Five of these lie across a drone's cargo box and carry its thin floor.

Requirements, measured from the box's centre plane:

- Each end rests on a side frame's flange, which spans 186 to 199 mm out. The frame's upright wall begins at 199 mm.
- The floor's underside lies 15 mm above those flanges.
- The floor is 0.6 mm sheet, 370 mm wide, and must be held down in at least three places across.
- Only the top face can be reached when the floor is fitted, and only the underside when the frames are.
- Worst load: a 10 kg parcel resting on three bearers in a 17 g landing. That is 560 N on one, spread along it.
- Weight matters, and rain may get in.

With 200 aircraft a year, 1,000 are needed.

A beam 15 mm high between two flanges, light and reachable from one side at a time, is a job for standard square tube. I saw 15 x 15 x 1 mm 6063-T6 to 395 mm and drill it; no tooling is needed. The length leaves 1.5 mm to the frame's wall at each end.

The rivets at the ends are 385 mm apart. With 560 N spread along it, the moment is 560 × 385 / 8 = 27,000 N·mm. At mid-length, less the rivet hole there, the section modulus is about 204 mm³, so the stress is 132 MPa. The alloy yields at about 170.

The holes are 3.3 mm for blind rivets, each through one wall only. Three in the top, at 0 and ±150 mm, hold the floor. Two in the underside, at ±192.5 mm, sit midway across the frame's flanges.

The model, in FreeCAD:

```python
"""Floor bearer."""

import FreeCAD as App
import Part
from FreeCAD import Vector

RIVET_HOLE = 3.3
BOX_Y = 200
BEARER = 15
BEARER_WALL = 1
FLOOR_LINE = 192.5
FLOOR_RIVETS = (-150, 0, 150)


def both(values):
    return [s * v for v in values for s in (-1, 1)]


def drills(holes):
    return [Part.makeCylinder(d / 2, depth, at, way) for at, way, d, depth in holes]


BEARER_L = 2 * (BOX_Y - 2.5)


def bearer_holes():
    return [
        (Vector(x, 0, s * BEARER / 2), Vector(0, 0, -s), RIVET_HOLE, BEARER_WALL + 1)
        for s, places in ((1, FLOOR_RIVETS), (-1, both([FLOOR_LINE])))
        for x in places
    ]


bearer = Part.makeBox(BEARER_L, BEARER, BEARER, Vector(-BEARER_L / 2, -BEARER / 2, -BEARER / 2))
long_edges = [e for e in bearer.Edges if e.Length > BEARER + 1]
bearer = bearer.makeFillet(BEARER_WALL, long_edges)

inside = BEARER - 2 * BEARER_WALL
bearer = bearer.cut(Part.makeBox(BEARER_L + 2, inside, inside, Vector(-BEARER_L / 2 - 1, -inside / 2, -inside / 2)))
bearer = bearer.cut(drills(bearer_holes()))

result = bearer
Part.show(result)
```
